A landing strut meets the underside of a drone's hub here. Datum: the point where the strut's axis meets the hub's lower face; x outward, z up.

The strut is a 25 mm tube with a 1.2 mm wall, its ends chamfered 0.4 mm on the outside, leaning outward by 19.5° as it goes down. Its end stops 7 mm below the datum along its axis. Above the hub's 2 mm plate are four M3 threads, at x −19.1 and 13.9, y ±18. A battery box wall stands at x −27.

In a tail-first landing the strut pushes up with as much as 2.0 kN, or pulls out with 1.3 kN. It must come out for replacement. A second strut stands 154 mm away towards −y, so tools have to come from +y. The aircraft lives outdoors. Yearly need: 200.

Push and pull take different paths. Pushed, the tube's end, of which the chamfer leaves 59 mm², bears on a floor inside the bore, at 2000 / 59 = 34 MPa. An 18 mm hole through that floor leaves a ring wide enough for the tube. Pulled, the strut is held by friction alone: two M3 screws close a slit sleeve round it. That grip still has to be pull-tested.

The bore is 25.1 mm and 28 mm deep, in a sleeve of 29 mm outside. The screws sit in a 13 mm wide lug on the outward side, with their heads towards +y, where a key can reach.

A wedge turns the slanted sleeve into a flat foot with a 3 mm flange for the four screws. The flange ends at x −23.6, clear of the box.

It is milled from 6061-T6 block in four set-ups, one on an angle plate, then anodised.

CAD program (build123d, mm):

```python
"""Mirrored leg socket. It is drawn with the heads of its pinch screws towards -y, and mirrored at the end, so that they face +y, away from the second strut."""

import math
from build123d import *

M3 = 3
M3_CLEAR = 3.4
M3_SEAT = 6  # spot face for an ISO 4762 head
LEAD_IN = 0.4
SLIT = 1.5
SAW_D = 63  # the slitting saw leaves its arc at the end of each slit
SKID_GAP = 640
ARM_Z = 653
TUBE_PLAY = 0.1  # bores over the stock tube, which is bought within 0.05
PLATE_T = 2
HUB_GAP = 48
LOWER_TOP = ARM_Z - HUB_GAP / 2
HUB_BOTTOM = LOWER_TOP - PLATE_T
LUG_W = 13
LEG_D = 25
SPLAY = 19.5
PAD_D = 46
SKID_X, SKID_Z = (SKID_GAP + PAD_D) / 2, PAD_D / 2
FITTING_D, FITTING_LUG_W, FITTING_LUG, FITTING_SCREW, FITTING_SEAT = 29, LUG_W, 22.5, 18.5, 5.5
LEG_SCREW_X, LEG_SCREW_PITCH = (110, 143), 36
FOOT_T, FOOT_EAR_R, FOOT_W, FOOT_IN, FOOT_OUT = 3, 4.5, 30, 1, 25  # flange of the leg socket
LEG_SOCKET_L, LEG_SHOULDER, LEG_FLOOR, LEG_VENT_D, LEG_PINCH = 35, 11, 7, 18, (22, 30.5)
LEG_BREAK = 2.5  # how far the slitting saw goes into the socket's bore


def leg_x(z):
    """Where a strut's axis lies at the height z."""
    return SKID_X - (z - SKID_Z) * math.tan(math.radians(SPLAY))


FOOT_HOLES = [(x - leg_x(HUB_BOTTOM), s * LEG_SCREW_PITCH / 2) for x in LEG_SCREW_X for s in (-1, 1)]
LEG_PLANE = Plane.XY.rotated((0, -SPLAY, 0))  # its z runs up the strut
CENTRE, LOW, HIGH = Align.CENTER, Align.MIN, Align.MAX
ON_FLOOR, HANGING = (CENTRE, CENTRE, LOW), (CENTRE, CENTRE, HIGH)


def near(sketch, points, reach=1.0):
    """The corners of a sketch that lie at the given points."""
    return [v for v in sketch.vertices() if any(math.dist((v.X, v.Y), p) < reach for p in points)]


def pinch_holes(places, seat):
    """Spot face and clearance on the +z side of each place, thread on the other, to subtract."""
    with BuildPart(mode=Mode.PRIVATE) as holes:
        with Locations(*places):
            Cylinder(M3 / 2, 2 * seat, align=HANGING)
            Cylinder(M3_CLEAR / 2, seat, align=ON_FLOOR)
            with Locations((0, 0, seat)):
                Cylinder(M3_SEAT / 2, seat, align=ON_FLOOR)
    return holes.part


def saw_cut(plane, start, end):
    """What the slitting saw takes as its centre goes from start to end, to subtract."""
    with BuildPart(mode=Mode.PRIVATE) as cut:
        with BuildSketch(plane):
            SlotArc(Edge.make_line(start, end), SAW_D)
        extrude(amount=SLIT / 2, both=True)
    return cut.part


def tube_seat(plane, d, depth):
    """A bore with its lead-in, down from the plane, to subtract."""
    with BuildPart(mode=Mode.PRIVATE) as seat:
        with Locations(plane):
            Cylinder((d + TUBE_PLAY) / 2, depth, align=HANGING)
            Cone((d + TUBE_PLAY) / 2, (d + TUBE_PLAY) / 2 + LEAD_IN, LEAD_IN, align=HANGING)
    return seat.part


def side_plane(x, z):
    """On a sleeve's middle plane, looking at the side of the screw heads (-y)."""
    return Pos(x, 0, z) * Rot(90, 0, 0)


def make_leg_socket():
    """From where the strut's axis meets the hub's underside; x points outward."""
    with BuildPart() as socket:
        with BuildSketch():  # a wedge carries the slanted sleeve
            with Locations((FOOT_IN, 0)):
                Circle(FOOT_W / 2)
                Rectangle(FOOT_OUT - FOOT_IN, FOOT_W, align=(LOW, CENTRE))
        extrude(amount=-LEG_SOCKET_L)
        with BuildSketch() as flange:
            (x0, _), (x1, _) = min(FOOT_HOLES), max(FOOT_HOLES)
            with Locations(((x0 + x1) / 2, 0)):
                RectangleRounded(x1 - x0 + 2 * FOOT_EAR_R, LEG_SCREW_PITCH + 2 * FOOT_EAR_R, FOOT_EAR_R)
            with Locations((FOOT_IN, 0)):
                Rectangle(FOOT_OUT - FOOT_IN, FOOT_W, align=(LOW, CENTRE))
            fillet(near(flange, [(x1 + FOOT_EAR_R, s * FOOT_W / 2) for s in (-1, 1)]), 2.8)
            with Locations(*FOOT_HOLES):
                Circle(M3_CLEAR / 2, mode=Mode.SUBTRACT)
        extrude(amount=-FOOT_T)
        split(bisect_by=LEG_PLANE.offset(-LEG_SHOULDER), keep=Keep.TOP)
        with BuildSketch(LEG_PLANE.offset(-LEG_SHOULDER)) as section:
            Circle(FITTING_D / 2)
            Rectangle(FITTING_LUG, FITTING_LUG_W, align=(LOW, CENTRE))
            fillet([v for v in section.vertices() if 0 < v.X < FITTING_D / 2 - 0.1], 4.5)
        extrude(amount=LEG_SHOULDER - LEG_SOCKET_L)
        mouth = LEG_PLANE.offset(-LEG_SOCKET_L).reverse()
        add(tube_seat(mouth, LEG_D, LEG_SOCKET_L - LEG_FLOOR), mode=Mode.SUBTRACT)
        with Locations(LEG_PLANE):
            Cylinder(LEG_VENT_D / 2, LEG_SOCKET_L, mode=Mode.SUBTRACT)
        add(pinch_holes([LEG_PLANE.location * side_plane(FITTING_SCREW, -s) for s in LEG_PINCH], FITTING_SEAT), mode=Mode.SUBTRACT)
        add(saw_cut(Plane.XZ, *LEG_SAW), mode=Mode.SUBTRACT)
    return socket.part


LEG_SAW = [(p.X, p.Z) for p in (LEG_PLANE.from_local_coords((LEG_D / 2 - LEG_BREAK + SAW_D / 2, 0, -s)) for s in (LEG_SOCKET_L + SAW_D, LEG_PINCH[0]))]

result = mirror(make_leg_socket(), Plane.XZ)
```
